A robot's links hinge on vertical shafts, and this part holds the two bearings of one hinge in its chassis plate. Let z = 0 be the top of the plate, which is 4 mm thick and has a 23 mm bore on the hinge axis. The bearings are flanged F698, 8 x 19 x 6 mm, with flanges 22 mm across and 1.5 thick. The lower one's outer face must lie at z = -5, since a lever turns just below, and the upper one's at z = 21. Three M3 screws come up through the plate at a radius of 18 mm, 120° apart, into hexagon pillars 5 mm across flats that stand on the part and carry the hinge's drive. When the robot is lifted, 15 N m tries to tip the shaft. Nine a year, used indoors.

With their outer faces at z = -5 and 21, the bearing rows are 20 mm apart, so 15 N m becomes 750 N on each. They must also share one axis, or the shaft binds. Both therefore sit in a single straight bore of 18.99 mm, finished in one chucking together with the spigot and the flange face.

The bearings' own flanges rest on the two ends of the 23 mm long barrel, so the bore needs no inner shoulders. The lower flange, 22 mm across, reaches 0.5 mm up into the plate's 23 mm bore, which keeps the hinge low.

A spigot of 22.96 mm centres the part in the plate. The flange, 42 mm across and 5 mm thick, spreads the tipping load, and the pillars' screws clamp it through three 3.4 mm holes. The barrel, 23 mm across, has a 2 mm wall and stays clear of the pillars.

Turned from 6061-T6 bar, with the holes drilled in a jig.

The model, in OpenSCAD:

```openscad
// Pivot housing. Both pivot bearings sit in its one bore. Its spigot is piloted in the chassis plate, and the pillars clamp its flange on it.
//
// The model's z = 0 is the spigot's lower end, 3.5 mm below the top of the plate. PLATE_Z, DECK, LEVER_Z, PIVOT_LOW and HOUSING_Z are heights above the floor.

$fn = 96;

RUNNING = 0.04;
BEARING_PRESS = 0.01;
LEAD_IN = 0.3;
M3_CLEAR = 3.4;
PLATE_Z = 19;
PLATE_T = 4;
DECK = PLATE_Z + PLATE_T;
LEVER_Z = 8;
LEVER_T = 9;
SPACER_L = 1;
PIVOT_D = 19;
PIVOT_FLANGE_T = 1.5;
PIVOT_SEAT = PIVOT_D - BEARING_PRESS;
HOUSING_D = 23;
HOUSING_L = 23;
HOUSING_FLANGE_D = 42;
HOUSING_FLANGE_T = 5;
PIVOT_LOW = LEVER_Z + LEVER_T + SPACER_L;
HOUSING_Z = PIVOT_LOW + PIVOT_FLANGE_T;
SPIGOT_L = DECK - HOUSING_Z;
TIE_R = 18;
TIE_ANGLES = [60, 180, 300];
eps = 0.01;

spigot = HOUSING_D - RUNNING;

// Half section, with the lead-in chamfers at both ends of the bore and the outside.
module housing_profile() {
    flange_top = SPIGOT_L + HOUSING_FLANGE_T;
    polygon([
        [PIVOT_SEAT / 2 + LEAD_IN, 0],
        [spigot / 2 - LEAD_IN, 0],
        [spigot / 2, LEAD_IN],
        [spigot / 2, SPIGOT_L],
        [HOUSING_FLANGE_D / 2, SPIGOT_L],
        [HOUSING_FLANGE_D / 2, flange_top],
        [HOUSING_D / 2, flange_top],
        [HOUSING_D / 2, HOUSING_L - LEAD_IN],
        [HOUSING_D / 2 - LEAD_IN, HOUSING_L],
        [PIVOT_SEAT / 2 + LEAD_IN, HOUSING_L],
        [PIVOT_SEAT / 2, HOUSING_L - LEAD_IN],
        [PIVOT_SEAT / 2, LEAD_IN]
    ]);
}

module housing() {
    difference() {
        rotate_extrude() housing_profile();
        for (a = TIE_ANGLES)
            rotate([0, 0, a])
                translate([TIE_R, 0, SPIGOT_L - eps])
                    cylinder(d = M3_CLEAR, h = HOUSING_FLANGE_T + 2 * eps);
    }
}

housing();
```
